The last drive of a robot's wrist is built on the bench and put into the wrist from the front. This piece holds its motor and reducer together and closes the wrist. The datum is the wrist's front face.

- Wrist: face 88 mm high, reaching 37 and 33 mm to the sides of the axis; bore 56 H7; M3 threads at (±27, ±32) and (±19, ±38).
- Reducer, in front: fixed hub 50 mm across with its face 3 mm ahead of the datum, and eight M3 threads on a 44 mm circle; a collar 68 mm across lies 5 mm ahead. A 70 mm ring turns beyond it.
- Motor, behind: 40 mm square with R4 corners; face 9 mm behind the datum; pilot 30 mm; two M4 screws on a 46 mm circle.
- A 4 mm setting pin passes through into the wrist at 37.5 mm radius, 45° above the horizontal on the side where the wrist reaches 37 mm.
- Load: 30 N m of bending, 19 N m of torque.
- 600 a year.

Motor and reducer must share one axis, so both seats belong in one piece. I mill it from 6061-T6, then tumble and anodise it with the fits masked.

A 5 mm plate, 66 × 85 mm, covers most of the wrist's face. Behind it a spigot of nearly 56 mm reaches 9 mm into the bore and ends at the motor's face. The motor measures 53 mm across its rounded corners, so it follows the spigot through the same bore.

In front, a 50 H7 recess 2 mm deep centres the reducer's hub. That leaves 12 mm of metal between the two faces, bored 30 H7 for the motor's pilot. The reducer's screws go in from behind, with their heads sunk 6 mm, because the motor's edges reach over nearly half of each. The motor's M4 threads lie between those heads.

Eight M3 screws hold the plate. They sit toward its corners, outside the 68 mm collar and the turning ring, and can be reached with the drive assembled.

The model, in CadQuery:

```python
"""J6 plate.

The origin lies on the drive's axis, 44 mm behind the wrist's front face, which is y = -44.
The front is toward -y, +z is up, and the wrist reaches 33 mm toward +x.
"""

import math
import cadquery as cq


def polar(r, degrees):
    return r * math.cos(math.radians(degrees)), r * math.sin(math.radians(degrees))


def four(a, b):
    return [(a, -b), (a, b), (-a, b), (-a, -b)]


def across_y(y):
    """The workplane whose points are (x, z), at that y. Its z points forward."""
    return cq.Workplane("XZ", origin=(0, y, 0))


def turned(profile):
    """A solid of revolution through (r, y), about the y axis."""
    return cq.Workplane("XY").polyline(profile).close().revolve(360, (0, 0, 0), (0, 1, 0))


CLEAR_3 = 3.4
PLAY = 0.03
LEAD_IN = 0.5
ZERO_D = 4
HUB_D, HUB_CIRCLE, HUB_COUNT = 50, 44, 8
MOTOR_PILOT, MOTOR_CIRCLE = 30, 46
TAP_D, TAP_PITCH, TAP_DEPTH = 4, 0.7, 7.5
WRIST_FRONT = -44
J6_SPIGOT, J6_PLATE, J6_PLATE_SIZE, J6_PLATE_CORNER, J6_RECESS, J6_GRIP = (56, 9), 5, (66, 85), 8, 2, 6
J6_PLATE_SCREWS = four(27, 32) + four(19, 38)
J6_ZERO = [polar(37.5, 135)]
J6_HUB_Y, J6_MOTOR_Y = WRIST_FRONT - J6_PLATE + J6_RECESS, WRIST_FRONT + J6_SPIGOT[1]
J6_HUB_SINK = (6, J6_MOTOR_Y - J6_HUB_Y - J6_GRIP)  # counterbore: diameter, depth
J6_MOTOR_SCREWS = [polar(MOTOR_CIRCLE / 2, 135), polar(MOTOR_CIRCLE / 2, 315)]

plate = across_y(WRIST_FRONT).rect(*J6_PLATE_SIZE).extrude(J6_PLATE).edges("|Y").fillet(J6_PLATE_CORNER)
spigot = (
    across_y(J6_MOTOR_Y)
    .circle((J6_SPIGOT[0] - PLAY) / 2)
    .extrude(J6_SPIGOT[1])
    .faces(">Y")
    .edges()
    .chamfer(LEAD_IN)
)
plate = plate.union(spigot)

# Seats of the hub and the motor; each fit has a lead-in
back, hub_r, pilot_r = WRIST_FRONT - J6_PLATE, HUB_D / 2, MOTOR_PILOT / 2
plate = plate.cut(turned([
    (0, back),
    (hub_r + LEAD_IN, back),
    (hub_r, back + LEAD_IN),
    (hub_r, J6_HUB_Y),
    (pilot_r, J6_HUB_Y),
    (pilot_r, J6_MOTOR_Y - LEAD_IN),
    (pilot_r + LEAD_IN, J6_MOTOR_Y),
    (0, J6_MOTOR_Y),
]))

# Screw holes and zero hole of the plate
length = J6_SPIGOT[1] + J6_PLATE
plate = plate.cut(across_y(J6_MOTOR_Y).pushPoints(J6_PLATE_SCREWS).circle(CLEAR_3 / 2).extrude(length + 1))
plate = plate.cut(across_y(J6_MOTOR_Y).pushPoints(J6_ZERO).circle(ZERO_D / 2).extrude(length + 1))

# Counterbored holes for the hub's screws
start = 180 / HUB_COUNT
plate = plate.cut(
    across_y(J6_MOTOR_Y).polarArray(HUB_CIRCLE / 2, start, 360, HUB_COUNT).circle(CLEAR_3 / 2).extrude(length + 1)
)
plate = plate.cut(
    across_y(J6_MOTOR_Y)
    .polarArray(HUB_CIRCLE / 2, start, 360, HUB_COUNT)
    .circle(J6_HUB_SINK[0] / 2)
    .extrude(J6_HUB_SINK[1])
)

# Tapped holes for the motor, with the drill's 118 degree point
core = (TAP_D - TAP_PITCH) / 2
drilled = TAP_DEPTH + 2 * TAP_PITCH
tap = turned([
    (0, 0),
    (TAP_D / 2, 0),
    (TAP_D / 2, -TAP_DEPTH),
    (core, -TAP_DEPTH),
    (core, -drilled),
    (0, -drilled - core * math.tan(math.radians(31))),
])
for x, z in J6_MOTOR_SCREWS:
    plate = plate.cut(tap.translate((x, J6_MOTOR_Y, z)))

result = plate
```
